Forty-eight suction cups of a carton gripper need one plate that holds them and shares out the vacuum. From its centre, the cups stand in eight columns 52 apart and six rows 60 apart, each with a G1/4 thread 9.5 long. A flat lid, 430 × 370, lies on top over a 1 mm gasket. It brings suction in through a 25 mm port at the centre, and has small ports at 176, 90 and 150, 150. Four M8 screw heads, 13 across and 8 high, hang under the lid at ±60, ±30. The lid's M6 screws come from above. Cartons weigh up to 50 kg, and the whole plate rides at the end of a robot arm. 120 a year, in cardboard dust.

Air has to reach every cup from one port, so a channel runs over each row and one crosses them all under the port. Open channels under a flat gasket can be cut from one side and cleaned with the lid off, which drilled passages don't allow.

The channels are 22 wide and 9 deep. The hanging screw heads lie on the two middle rows and dip 7 mm into them, 2 clear of the bottom, so the lid needs no counterbores. Under the channels 13 mm remain for the 9.5 of cup thread, which makes the plate 22 thick.

Sixteen M6 threads, 14 deep, sit round the rim and on the ribs between the rows, so the gasket is pressed inside the rim too.

6061 keeps it to about 8 kg. It is milled from plate, drilled and tapped in a jig, and anodised.

CAD program (build123d, mm):

```python
"""Manifold."""

from build123d import *

BREAK = 0.3                                      # chamfer on the cut edges that a hand meets
PITCH = {3: 0.5, 4: 0.7, 5: 0.8, 6: 1, 8: 1.25, 10: 1.5, 12: 1.75, 16: 2, 20: 2.5}
TAP_DRILL = {3: 2.5, 4: 3.3, 5: 4.2, 6: 5, 8: 6.8, 10: 8.5, 12: 10.2, 16: 14, 20: 17.5}
G14 = (13.16, 1.337)


def mirrored(*points):
    return [(sx * x, sy * y) for x, y in points for sx in (1, -1)[:2 if x else 1] for sy in (1, -1)[:2 if y else 1]]


LID_W = 430
LID_L = 370
MANIFOLD_T = 22
CUP_COLUMNS = 8
CUP_ROWS = 6
CUP_PITCH_X = 52
CUP_PITCH_Y = 60
CUPS = [((i - (CUP_COLUMNS - 1) / 2) * CUP_PITCH_X, (j - (CUP_ROWS - 1) / 2) * CUP_PITCH_Y) for i in range(CUP_COLUMNS) for j in range(CUP_ROWS)]
CHANNEL_W, CHANNEL_DEPTH = 22, 9
LID_SCREWS = mirrored((204, 174), (68, 174), (204, 60), (68, 120))
DOWN = (Align.CENTER, Align.CENTER, Align.MAX)


def top(z):
    return Plane.XY.offset(z)


def holes(face, points, d, depth=None):
    """Holes into a face; on a face that looks down, points are still the piece's x and y."""
    with Locations(face), Locations(*[(x, -y if face.z_dir.Z < -0.5 else y) for x, y in points]):
        if depth:
            Cylinder(d / 2, depth, align=DOWN, mode=Mode.SUBTRACT)
        else:
            Hole(d / 2)


def break_edges(part, t):
    """Chamfers the outline and the windows on both faces of a plate or bent sheet of thickness t, but no round hole."""
    rims = [face for face in part.faces() if any(abs(edge.length - t) < 0.01 for edge in face.edges())]
    sides = [face for face in part.faces() if face not in rims]
    cut = [face for face in rims if not any(edge.is_closed for edge in face.edges())]
    on_sides = {edge for side in sides for edge in side.edges()}
    chamfer([edge for face in cut for edge in face.edges() if edge in on_sides], BREAK)


def tapped(face, points, m, depth=None):
    holes(face, points, m, depth)
    if depth:
        holes(face, points, TAP_DRILL[m], depth + 3 * PITCH[m])


def channels():
    """One channel over each row of cups, and one across."""
    with BuildSketch() as comb:
        with GridLocations(0, CUP_PITCH_Y, 1, CUP_ROWS):
            SlotCenterToCenter((CUP_COLUMNS - 1) * CUP_PITCH_X, CHANNEL_W)
        Rectangle(CHANNEL_W, (CUP_ROWS - 1) * CUP_PITCH_Y)
    return comb.sketch


with BuildPart() as manifold:
    with BuildSketch():
        RectangleRounded(LID_W, LID_L, 6)
    extrude(amount=MANIFOLD_T)
    break_edges(manifold, MANIFOLD_T)
    extrude(top(MANIFOLD_T) * channels(), -CHANNEL_DEPTH, mode=Mode.SUBTRACT)
    holes(top(MANIFOLD_T), CUPS, G14[0])
    tapped(top(MANIFOLD_T), LID_SCREWS, 6, 14)

result = manifold.part
```
